- Covers the middle of a vial turret and fences its open sector, from -87.5° to -54.5°, so that nobody takes it for a vial place.
- Datum: turret axis and the tray's deck (45 mm radius). From the deck's edge out to 55 mm radius the tray lies at -7.5 mm. The vial disc around it has its top at -8 mm and is 103.5 mm in radius.
- Hub: 20 mm across, threaded M20 x 1 from 15 to 23 mm. A 26.6 mm cap clamps the part on it.
- At 124° the tray has a post at 31 mm radius (shoulder at 14.6 mm, then a 3 mm pin to 16.2 mm), and a 3 mm gap in a ring of 18 mm radius, 7.5 mm high. The cap must not catch if the part is turned wrongly.
- Screw heads, 4.2 mm across, at 62.5 mm radius: 8.5°, 80°, 122.5°, 186°, 251.5°.
- A needle guide waits 15.5 mm up, at 79.5 to 93 mm radius. The needle and its carriage come down through the open sector, which must stay free.
- Nearest to the open sector stand a 12 mm vial, at -93° and 93 mm radius, and a wash bottle with a 16.2 mm cap, at -46.6° and 79.5 mm radius.
- Solvent drips. 2,000 a year.

Solvent drips rule out the usual cover plastics, so I mould it in glass-filled PBT, about 2 mm thick.

The top is 17 mm above the deck. That leaves 6 mm of hub thread for the cap. A tube round the hub carries the clamping force straight down to the deck, and the outer flange floats 0.3 mm over the tray's step and 0.8 mm over the disc, so the cap never bends the shell. The flange's 59 mm radius stays inside the screw heads.

A hole in the top drops over the tray's pin and sets the angle. A pin alone would let someone start the cap on a dome turned wrongly. So a 2 mm rib reaches 7 mm down into the ring's gap. More than 3° out of true it stands on the ring, and the dome's top then lies at 24 mm, above the end of the thread. Closer in, the rib can enter the gap with the pin up to 1.6 mm off the middle of its 3.2 mm hole. A plain hole forgives only 0.1 mm: the dome would stand 1.2 mm high, on the pin, and the cap would catch. So the hole has a conical lead-in from below, 6.4 mm wide and 0.9 mm deep. It takes the pin from up to 1.7 mm off and draws it in as the dome goes down. The pin's last 0.3 mm then stand in the straight part of the hole, which sets the angle.

Two fins, 2.4 mm thick, stand outside the open sector and run out to 101 mm radius. Their tops are at 5 mm, which leaves 10.5 mm under the waiting needle guide. A gusset and a widened flange brace their roots. The fins clear the nearest vial by 0.5 mm and the nearest bottle cap by 0.4 mm.

CAD program (build123d, mm):

```python
"""Dome. The turret axis is z; the tray's deck, from which the brief measures heights, lies at z = 68."""

from functools import cache
from math import cos, radians, sin
from build123d import *

DRAFT = 0.6
GAP_FROM, GAP_TO = -87.5, -54.5
DECK_Z = 68
DOME_PROFILE = ((59, 60.8), (59, 62.8), (51.7, 62.8), (51, 69.7), (42, 71.3), (37, 85))
DOME_TOP, DOME_T = DOME_PROFILE[-1][1], 2
DOME_PORT_R, DOME_PORT_ANGLE = 24, 5
DOME_KEY_R, DOME_KEY_ANGLE = 31, 124
DOME_KEY_LEAD_D, DOME_KEY_LEAD_H = 6.4, 0.9  # takes the pin from 3 degrees out of true
KEY_RING_R = 18
KEY_RIB_T = 2
FIN_R, FIN_Z, FIN_T = 101, 73, 2.4
HUB_D = 20
CUT = Mode.SUBTRACT


def polar(r, angle):
    return r * cos(radians(angle)), r * sin(radians(angle))


def level(z):
    return Plane.XY.offset(z)


def outline(*corners):
    """A face through corners (x, y); a third number rounds that corner."""
    with BuildSketch(mode=Mode.PRIVATE) as face:
        Polygon(*[c[:2] for c in corners], align=None)
        for x, y, r in (c for c in corners if len(c) == 3):
            fillet(face.vertices().sort_by_distance((x, y, 0))[0], r)
    return face.sketch


def span(x0, y0, x1, y1, r=0):
    return outline(*[(*c, r) if r else c for c in ((x0, y0), (x1, y0), (x1, y1), (x0, y1))])


def lathe(*corners, start=0, sweep=360, mode=Mode.ADD):
    """Revolves a section of (r, z) corners about z."""
    revolve(Rot(0, 0, start) * (Plane.XZ * outline(*corners)), Axis.Z, sweep, mode=mode)


def radial_wall(angle, side, t, section, root_up):
    """A drafted wall t thick on one side of a radial plane, cut to a section of (r, z) corners."""
    low, high = min(c[1] for c in section), max(c[1] for c in section)
    with BuildPart(mode=Mode.PRIVATE) as wall:
        extrude(level(high if root_up else low) * span(0, min(0, side * t), 120, max(0, side * t)), (low - high) if root_up else (high - low), taper=DRAFT)
        extrude(Plane.XZ * outline(*section), 5, both=True, mode=Mode.INTERSECT)
    return wall.part.rotate(Axis.Z, angle)


@cache
def make_dome():
    (flange_r, foot), (_, flange_z), (step_r, _), (_, step_z), (cone_r, cone_z), (top_r, _) = DOME_PROFILE
    hole = HUB_D / 2 + 0.2
    with BuildPart() as dome:
        lathe(*DOME_PROFILE[:3], (*DOME_PROFILE[3], 1), DOME_PROFILE[4], (*DOME_PROFILE[5], 1), (hole + 0.2, DOME_TOP), (hole, DECK_Z), (hole + 1.8, DECK_Z),
              (hole + 2.1, DOME_TOP - DOME_T), (top_r - 1.4, DOME_TOP - DOME_T), (cone_r - 1.4, cone_z - 1.8), (step_r - 2.5, step_z - 1.8), (step_r - 1.9, foot))
        # A fin on each side of the needle gap; the flange sweeps out along the first
        fin = ((step_r - 1.5, foot), (FIN_R, foot), (FIN_R - 0.3, FIN_Z, 9), (step_r - 1.3, FIN_Z))
        add(radial_wall(GAP_FROM, -1, FIN_T, fin, False))
        add(radial_wall(GAP_TO, 1, FIN_T, fin, False))
        with BuildSketch(level(foot).rotated((0, 0, GAP_FROM))):
            with BuildLine():
                RadiusArc(polar(flange_r - 0.3, -26), (84, -FIN_T + 0.4), 48)
                Polyline((84, -FIN_T + 0.4), (84, -0.5), (54, -0.5), polar(54, -26), polar(flange_r - 0.3, -26))
            make_face()
        extrude(amount=flange_z - foot)
        # Key rib
        rib = Rot(0, 0, DOME_KEY_ANGLE) * span(hole + 1, -KEY_RIB_T / 2, KEY_RING_R + 3, KEY_RIB_T / 2)
        extrude(level(DOME_TOP - DOME_T) * rib, DECK_Z + 0.5 - DOME_TOP + DOME_T, taper=DRAFT)
        # Gusset at the root of the second fin
        extrude(level(foot).rotated((0, 0, GAP_TO)) * outline((54, 0.5), (76, 0.5), (76, FIN_T - 0.4), (58, 5.5), (54, 5.5)), flange_z - foot)
        with BuildSketch(level(DOME_TOP)):
            with PolarLocations(DOME_PORT_R, 4, DOME_PORT_ANGLE):
                add(outline((-3.8, -5.5), (3.8, -5.5), (3.8, 5.5), (-3.8, 5.5), (-3.8, 2), (-1.3, 1.5, 1), (-1.3, -1.5, 1), (-3.8, -2)))
            with Locations(polar(DOME_KEY_R, DOME_KEY_ANGLE)):
                Circle(1.6)
        extrude(amount=-DOME_T, mode=CUT)
        # Lead-in from below, which draws the tray's pin into its hole
        with Locations((*polar(DOME_KEY_R, DOME_KEY_ANGLE), DOME_TOP - DOME_T)):
            Cone(DOME_KEY_LEAD_D / 2, 1.6, DOME_KEY_LEAD_H, align=(Align.CENTER, Align.CENTER, Align.MIN), mode=CUT)
    return dome.part


result = make_dome()
```
